Needed: a support for a folded table leaf, two per table, 600 a year.

The leaf lies flat in a well under the table top. Its varnished wooden underside is 49 mm above a level plywood plate, 36 mm thick, which can be reached from below. Your part stands on that plate and holds the leaf at that height. When someone lifts the leaf's upper half, the lower half doesn't slide off but rocks on your part, tilting up to about 20° in one vertical plane, and then comes back.

Each support carries up to 100 N, including the push of a hand. It has to work dry, without marking the varnish or squeaking, in a heated room for the life of the table.

The leaf has to roll and slip on this piece without grease, so I use acetal, milled from 25 mm sheet. The block is 49 mm high, as the leaf's position demands, and 56 mm long in the rocking direction.

Its top is a 40 mm radius crown. At 20° of tilt the contact moves only 40 × sin 20° = 14 mm from the middle, well inside the 28 mm half-length, so the leaf never reaches a corner. The ends of the crown are rounded to 5 mm all the same. The 25 mm width gives a line of contact instead of a point, which is kinder to varnish.

Two 4 mm pilots, 38 mm apart and 26 mm deep, open in the base. Screws of 5 × 60 mm come up through the 36 mm plate and bite 24 mm, so nothing shows on top and nothing can touch the leaf.

The model, in OpenSCAD:

```openscad
/*
Rest, drawn lying on its side: the base that stands on the plate is at y = 0,
y is the height, x the rocking direction and z the width.
*/

$fn = 96;

HEIGHT = 762;
TOP_T = 22;
UNDER = HEIGHT - TOP_T;
HUB_TOP = 620;
HUB_T = 18;
HUB_H = 2 * HUB_T;
PIVOT_DROP = 13;
BLOCK_T = 25;
BLOCK_W = 56;
BLOCK_SCREW_Y = 19;
BRACKET_R = 5;
REST_CROWN = 40;
REST_SCREW = 60;
FACE_GAP = 1;  // the hinges stop the folded show faces this far apart
REST_H = UNDER - 2 * (PIVOT_DROP + TOP_T) - FACE_GAP - HUB_TOP;
BOTH = [-1, 1];

REST_HOLES = [for (s = BOTH) [s * BLOCK_SCREW_Y, 0]];

EPS = 0.01;

module rest_profile() {
    intersection() {
        translate([-BLOCK_W / 2, 0])
            square([BLOCK_W, REST_H]);

        // the sides run on below the base, so that only the crown's corners are rounded
        offset(r = BRACKET_R)
            offset(delta = -BRACKET_R)
                translate([0, REST_H - REST_CROWN])
                    intersection() {
                        circle(r = REST_CROWN, $fn = 360);
                        square([BLOCK_W, 3 * REST_CROWN], center = true);
                    }
    }
}

module rest() {
    difference() {
        linear_extrude(height = BLOCK_T)
            rest_profile();

        for (p = REST_HOLES)
            translate([p[0], -EPS, BLOCK_T / 2 + p[1]])
                rotate([-90, 0, 0])
                    cylinder(d = 4, h = REST_SCREW - HUB_H + 2 + EPS);
    }
}

rest();
```
